A grease cylinder tensions a crawler track by pushing its idler forward, and this crosspiece passes the push, up to 102 kN, to the two slide blocks that carry the idler. The cylinder has a 94 mm face and a 30 mm pressed spigot, 18 mm long, on the centreline. The blocks are 22.2 mm thick and 63.5 mm high, centred 102.6 mm to either side, each with two M10 threads 44 mm apart in its end. Crosspiece and blocks slide between bars 64.7 mm apart and walls 248 mm apart. A grease valve goes in from the outboard side: 50 mm from top to sealing cone, a 12 mm waist from 10 to 20 mm below its top, a 20 mm collar from there to 23 mm, and an M14 × 1.5 thread from 23 to 42 mm. Loosened a turn it must release grease at up to 330 bar away from the fitter, and it must not come right out.

Bending decides the section. Each block takes 51 kN, and the cylinder's face spreads its push, so the middle sees about 51 kN × 81 mm = 4.1 kN m. A bar 63.5 mm high and 50.8 mm thick, less the spigot's bore, bears about 250 N/mm² at its worst edge. I saw it from heat-treated 42CrMo4 flat and machine only the holes.

It is 227.5 mm long, flush with the blocks' outsides. The 30 mm bore is 36 mm deep, so beyond the spigot it opens into a 9 mm grease way from the valve.

The valve sits 10 mm below the end, in a 25 mm well that passes the bolt holes with 4 mm of wall. A 4 mm hole leads from just outside its seat to the idler's side, where released grease does no harm. A 5 mm cross hole takes a spring pin that catches the valve's collar.

CAD program (OpenSCAD, mm):

```openscad
// Yoke. Its z runs from the cylinder's face toward the idler, its x to the grease valve.

$fn = 96;
eps = 0.01;

CLEAR_10 = 10.5;  // holes for screws
KEEPER_D = 5;  // ISO 8752 spring pins
IDLER_HUB_W = 120;
COLLAR_DISC = 30.5;
BLOCK_H = 63.5;
BLOCK_T = 22.225;
BLOCK_X = IDLER_HUB_W / 2 + 1 + COLLAR_DISC;
YOKE_T = 50.8;
YOKE_W = 2 * (BLOCK_X + BLOCK_T);
YOKE_BOLT_Z = 22;
YOKE_BORE = 30;
YOKE_BORE_DEEP = 36;
NIPPLE_Z = 30;
GREASE_WAY_D = 9;
GREASE_VALVE_D = 14;
GREASE_VALVE_PITCH = 1.5;
GREASE_VALVE_WAIST = 12;
GREASE_VALVE_WELL_D = 25;
BLEED_D = 4;
KEEPER_DEEP = 23;
GREASE_VALVE_WELL = 34;
GREASE_VALVE_THREAD = 54;
BLEED_DEEP = 57;
GREASE_VALVE_SEAT = 60;
YOKE_BOLTS = [for (way = [-1, 1], y = [-YOKE_BOLT_Z, YOKE_BOLT_Z]) [way * (BLOCK_X + BLOCK_T / 2), y]];
KEEPER_SPOT = [YOKE_W / 2 - KEEPER_DEEP, (GREASE_VALVE_WAIST + KEEPER_D) / 2 + 0.3];
BLEED_SPOT = [YOKE_W / 2 - BLEED_DEEP, 0, YOKE_T];

// Drills down from the origin, open at the top.
module drill(d, deep) {
    translate([0, 0, -deep])
        cylinder(d = d, h = deep + eps);
}

module through_hole(d) {
    translate([0, 0, -eps])
        cylinder(d = d, h = YOKE_T + 2 * eps);
}

module yoke() {
    difference() {
        translate([-YOKE_W / 2, -BLOCK_H / 2, 0])
            cube([YOKE_W, BLOCK_H, YOKE_T]);

        for (spot = YOKE_BOLTS)
            translate(spot)
                through_hole(CLEAR_10);

        translate(KEEPER_SPOT)
            through_hole(KEEPER_D);

        translate([0, 0, -eps])
            cylinder(d = YOKE_BORE, h = YOKE_BORE_DEEP + eps);

        translate([YOKE_W / 2, 0, NIPPLE_Z])
            rotate([0, 90, 0]) {
                drill(GREASE_VALVE_WELL_D, GREASE_VALVE_WELL);
                drill(GREASE_VALVE_D, GREASE_VALVE_THREAD);
                drill(GREASE_VALVE_D - GREASE_VALVE_PITCH, GREASE_VALVE_SEAT);
                drill(GREASE_WAY_D, YOKE_W / 2);
            }

        // lets the grease out toward the idler, away from the fitter
        translate(BLEED_SPOT)
            drill(BLEED_D, YOKE_T - NIPPLE_Z);
    }
}

yoke();
```
